Someone half asleep opens this small door to refill a bedside clock with water, so it must swing freely and close level with a 5 mm thick lid. It fills a 52 mm square opening in that lid and shuts on a ledge below that leaves 41 mm square open. From the opening's centre, the hinge pin lies 25.5 mm to the rear and 2.2 mm above the lid's top, its leaf takes two 3 mm wood screws, 6.5 mm long with their points filed off, 11 mm in front of the pin and 27 mm apart, and a knob up to 13 mm across is held from below by a countersunk 2.5 mm screw whose head must not touch the ledge. It turns through about 165° by hand, gets splashed, and one is made a year.

To close level, the door takes the lid's own thickness: 5 mm plywood, laser-cut, with the screw holes drilled. Left bare, it would soak up splashes, swell and warp, so it gets two thin coats of waterproof varnish on its faces, edges and in the holes. They harden before the hinge and knob go on.

It is 50 mm square, leaving 1 mm on every side. The gap matters at the free edge, because the pin sits above the surface and the lower corner swings outward. That corner's radius is √(50.5² + 7.2²) = 51.0 mm, against 51.5 mm to the opening's edge, so it passes by 0.5 mm. The varnish, about 0.05 mm a side, takes less than 0.1 mm of that.

- **Hinge holes:** two 2.1 mm pilots, 14.5 mm behind the centre and 27 mm apart. They go right through, since the 3 mm screws need all the thickness.
- **Knob hole:** 2.7 mm, placed 15 mm in front of the centre. That is 40.5 mm from the pin, so a light pull opens the door, and a 13 mm knob stays within the edge.
- **Countersink:** 5 mm across, from below. The head sits flush and lies 3 mm inside the ledge's opening.

The part in CadQuery (millimetres):

```python
"""Hatch door. The origin is the middle of its underside, 5 below the lid's top; +x points to the front.

HATCH_X and HINGE_X count from the lid's middle; only their difference matters here.
Sizes are of the bare wood; the varnish adds about 0.05 a side.
"""

import cadquery as cq

PLY = 5
HATCH_X = -70
DOOR, DOOR_GAP = 50, 1  # the swinging edge passes the lid by 0.5
HINGE_X = HATCH_X - (DOOR + DOOR_GAP) / 2
HINGE_HOLE_X, HINGE_HOLE_Y = 11, 13.5
HINGE_PILOT = 2.1
DOOR_PILOTS = [(HINGE_X - HATCH_X + HINGE_HOLE_X, s * HINGE_HOLE_Y) for s in (-1, 1)]
KNOB_X = 15
KNOB_SCREW_D = 2.5
KNOB_CLEAR = 2.7

door = (
    cq.Workplane("XY")
    .box(DOOR, DOOR, PLY, centered=(True, True, False))
    .faces(">Z")
    .workplane(origin=(0, 0, 0))
    .pushPoints(DOOR_PILOTS)
    .hole(HINGE_PILOT)
    .faces("<Z")
    .workplane(origin=(KNOB_X, 0, 0))
    .cskHole(KNOB_CLEAR, 2 * KNOB_SCREW_D, 90)
)

result = door
```
